- Facing for the front of a guitar's slotted head: it hides the neck's wood and takes the knocks.
- Datum: back face of the nut, on the middle line; y runs toward the tip.
- Head: 55 mm wide at y = 0, flaring at 48° to 68.5 mm at y = 6, then narrowing 4° a side. Its tip is crowned by 5 mm and ends at y = 138, with 6 mm corners.
- String slots: 12.5 mm wide, round ended, centre lines from (±20.2, 21) to (±15.0, 96).
- Grooves for the strings: 10 mm wide, round ended, from (±14.5, 14) to (±12.4, 42), (±12.2, 36) to (±15.5, 72) and (±19.5, 13) to (±19.5, 20). Strings must not touch the facing.
- Room above the head's wood: 2.5 mm.
- Needed: 1,000 a year.

The facing carries no string load, so looks and hardness decide. Rosewood is harder than the usual neck woods and dark enough to set the head off. At 2 mm it stays within the room above the head and is stiff enough to rout and glue without breaking at the narrow walls beside the openings.

It is routed from thin stock in one set-up. The outline follows the head, so both edges can be sanded flush after gluing. The front end is cut square to meet the nut.

The two slots repeat those of the head. The grooves are cut right through the veneer at their full 10 mm width. That keeps the wood clear of every string and needs no sloping cut in a thin sheet. All openings have round ends, so a cutter makes them without corner work.

CAD program (FreeCAD, mm):

```python
"""Head veneer."""

import FreeCAD as App
import Part
from FreeCAD import Vector
from math import radians, tan

NUT_W = 43
NUT_T = 5.5
VENEER_T = 2
HEAD_L = 138
HEAD_W = 68.5
HEAD_TAPER = 4
HEAD_CROWN = 5
HEAD_CORNER = 6
FLARE = 48
SLOT_W, SLOT_WALL, SLOT_Y = 12.5, 6.75, (21, 96)
RAMPS, RAMP_R = [[(14.5, 14), (12.4, 42)], [(12.2, 36), (15.5, 72)], [(19.5, 13), (19.5, 20)]], 5  # ends of the grooves that clear the strings; D and G wind outward, away from the middle rib


def slope(angle):
    return tan(radians(angle))


def head_half(y):
    return HEAD_W / 2 - (y - FLARE_END) * slope(HEAD_TAPER)


FLARE_END = (HEAD_W - NUT_W) / 2 / slope(FLARE) - NUT_T


def head_blank():
    shoulder = HEAD_L - HEAD_CROWN
    tip = head_half(shoulder)
    base = HEAD_W / 2 - FLARE_END * slope(FLARE)
    sides = Part.makePolygon([
        Vector(-tip, shoulder, 0),
        Vector(-HEAD_W / 2, FLARE_END, 0),
        Vector(-base, 0, 0),
        Vector(base, 0, 0),
        Vector(HEAD_W / 2, FLARE_END, 0),
        Vector(tip, shoulder, 0),
    ])
    crown = Part.Arc(Vector(tip, shoulder, 0), Vector(0, HEAD_L, 0), Vector(-tip, shoulder, 0)).toShape()
    blank = Part.Face(Part.Wire(sides.Edges + [crown])).extrude(Vector(0, 0, -VENEER_T))
    corners = [e for e in blank.Edges if abs(e.CenterOfMass.y - shoulder) < 1e-4]
    return blank.makeFillet(HEAD_CORNER, corners)


def slot_line():
    return [(head_half(y) - SLOT_WALL - SLOT_W / 2, y) for y in SLOT_Y]


def slot(ends, width):
    a, b = [Vector(x, y, 0) for x, y in ends]
    along = (b - a).normalize() * (width / 2)
    side = Vector(-along.y, along.x, 0)
    outline = Part.Wire([
        Part.LineSegment(a - side, b - side).toShape(),
        Part.Arc(b - side, b + along, b + side).toShape(),
        Part.LineSegment(b + side, a + side).toShape(),
        Part.Arc(a + side, a - along, a - side).toShape(),
    ])
    return Part.Face(outline).extrude(Vector(0, 0, -VENEER_T))


openings = slot(slot_line(), SLOT_W)
for ends in RAMPS:
    openings = openings.fuse(slot(ends, 2 * RAMP_R))
openings = openings.removeSplitter()

veneer = head_blank().cut(openings).cut(openings.mirror(Vector(0, 0, 0), Vector(1, 0, 0)))

result = veneer.removeSplitter()
Part.show(result)
```
